Inside a fogger's sheet-metal duct, 448 wide and 442.8 high in the clear, a ring fan of 4.8 kg has to be held central and the gap around it closed. The fan is pushed in from behind through a 380 hole and is fixed by four M5 on a 400 circle, at 45° to the vertical. Its flange is 420 across. The duct's 1 mm side walls can be welded to. Along both lower corners the floor has upturned edges that stand 24 above its surface, inside the walls. Service staff reach the fan only from the rear. Damp air with pesticide, 100 ducts a year.

The fan needs a flat ring to seat on and the walls need something to weld to, so a shallow pan answers both. It is 1 mm 304, laser-cut, with all four edges folded 16 mm forwards. The rear face stays flat for the fan's flange.

After the 380 hole only about 31 mm of sheet is left above and below, and 34 at the sides. The folds stiffen these narrow strips, and the side folds give the laps for spot welds to the walls.

The side folds stop 25 above the floor, which clears its upturned edges, and the top and bottom folds end 4 short of each side so that the corners can be bent. Four M5 clinch nuts sit on the front. With the nuts captive, the fan goes in and out with a key from behind alone.

The model, in CadQuery:

```python
"""Bulkhead. Its origin lies on the fan's axis, y up; the lower corners are notched for the floor's flanges."""

import cadquery as cq

CLINCH = {4: (5.4, 7.9, 2), 5: (6.4, 8.7, 2)}  # shank, body, height
HEAD_W = 450
HEAD_H = 445
SKIN = 1
FLOOR_T = 1.2
FLOOR_FLANGE = 25
DUCT_W, DUCT_H = HEAD_W - 2 * SKIN, HEAD_H - SKIN - FLOOR_T
BULKHEAD_FLANGE = 16
NOTCH = 4
FAN_D = 350
FAN_GAP = 3
FAN_BELL = 12
FAN_PCD = 400
FAN_HOLE = FAN_D + 2 * (FAN_GAP + FAN_BELL)


def channel(workplane, t, width, flange):
    """The section of a sheet on z = 0 with a flange at each side; sizes are outside."""
    half, bend = width / 2, 2 * t  # inside radii are one thickness
    return (
        workplane.moveTo(-half, flange)
        .lineTo(-half, bend)
        .tangentArcPoint((-half + bend, 0), relative=False)
        .lineTo(half - bend, 0)
        .tangentArcPoint((half, bend), relative=False)
        .lineTo(half, flange)
        .lineTo(half - t, flange)
        .lineTo(half - t, bend)
        .tangentArcPoint((half - bend, t), relative=False)
        .lineTo(-half + bend, t)
        .tangentArcPoint((-half + t, bend), relative=False)
        .lineTo(-half + t, flange)
        .close()
    )


sides = channel(
    cq.Workplane("XZ", origin=(0, DUCT_H / 2 - NOTCH, 0)), SKIN, DUCT_W, BULKHEAD_FLANGE
).extrude(DUCT_H - NOTCH - FLOOR_FLANGE)
ends = channel(cq.Workplane("YZ"), SKIN, DUCT_H, BULKHEAD_FLANGE).extrude(DUCT_W / 2 - NOTCH, both=True)

bulkhead = (
    sides.union(ends)
    .copyWorkplane(cq.Workplane("XY"))
    .circle(FAN_HOLE / 2)
    .cutBlind(SKIN)
    .copyWorkplane(cq.Workplane("XY"))
    .polarArray(FAN_PCD / 2, 45, 360, 4)
    .circle(CLINCH[5][0] / 2)
    .cutBlind(SKIN)
)

result = bulkhead
```
